This toothed disc drives the rubber track of a small crawler. Sizes are from the shaft axis and the belt's inner face.
- Belt pitch is 60, measured at cords that lie 5 outside the inner face.
- Once per pitch the belt has a pocket between steel bars: 30 long at its mouth, 25 at its floor, 10 deep and 14 wide.
- The shaft turns at 99 rpm. The belt should run at about 1 m/s.
- The hub has a 42 mm seat and stays in for good.
- A ring of 163 bore is fixed to each face. The rings carry the belt at the height of its inner face.
- Torque 55 N m at peak, in both directions.
- Manure gets into everything, so keep the disc open where you can. Keep it light.

Ten teeth move the belt 600 mm a turn, which at 99 rpm is 0.99 m/s. The pitch radius is 600 / 2π = 95.5, so the disc's rim lies at 90.5, under the belt's inner face.

The teeth are 9 high in a 10 deep pocket. They are 27 long at the root and 22 at the tip, which leaves about 3 mm of play in all along the pocket, so they enter and leave freely. A thickness of 10 leaves 2 on each side.

Five spokes, 16 wide, join hub and rim. At 55 N m each takes 145 N at the rim, and over 43 mm that bends it to about 15 MPa. The windows between them save about 0.9 kg and let dirt through, since the side rings lie outside them. Their corners are rounded to 7.

It is laser-cut from 10 mm S235, which gives teeth and spokes in one cut. The bore is 42.3 for the hub. The teeth are not hardened, so their wear needs watching.

The model, in build123d:

```python
"""Sprocket plate."""

from math import pi, sqrt
from build123d import *

SPROCKET_T = 10
PITCH = 60
CORD = 5
TEETH, TOOTH_H, TOOTH_ROOT, TOOTH_TIP, SPOKES, SPOKE_W, WINDOW_R = 10, 9, 27, 22, 5, 16, (33, 76)
PITCH_R = TEETH * PITCH / 2 / pi
HUB_SEAT_D = 42


def outline(plane, points):
    """A polygon; a third number rounds its corner."""
    with BuildSketch(plane) as sketch:
        Polygon(*[p[:2] for p in points], align=None)
        for x, y, radius in (p for p in points if len(p) == 3):
            fillet(sketch.vertices().sort_by_distance((x, y, 0))[0], radius)
    return sketch.sketch


root = PITCH_R - CORD
with BuildSketch() as windows:
    Circle(WINDOW_R[1])
    Circle(WINDOW_R[0], mode=Mode.SUBTRACT)
    with PolarLocations(0, SPOKES):
        Rectangle(root, SPOKE_W, align=(Align.MIN, Align.CENTER), mode=Mode.SUBTRACT)
    fillet(windows.vertices(), 7)
with BuildPart() as part:
    with BuildSketch():
        Circle(root)
        foot = sqrt(root**2 - (TOOTH_ROOT / 2) ** 2)
        with PolarLocations(0, TEETH):
            add(outline(Plane.XY, [(foot, -TOOTH_ROOT / 2), (root + TOOTH_H, -TOOTH_TIP / 2, 3), (root + TOOTH_H, TOOTH_TIP / 2, 3), (foot, TOOTH_ROOT / 2)]))
        add(windows.sketch, mode=Mode.SUBTRACT)
        Circle(HUB_SEAT_D / 2 + 0.15, mode=Mode.SUBTRACT)
    extrude(amount=SPROCKET_T)

result = part.part
```
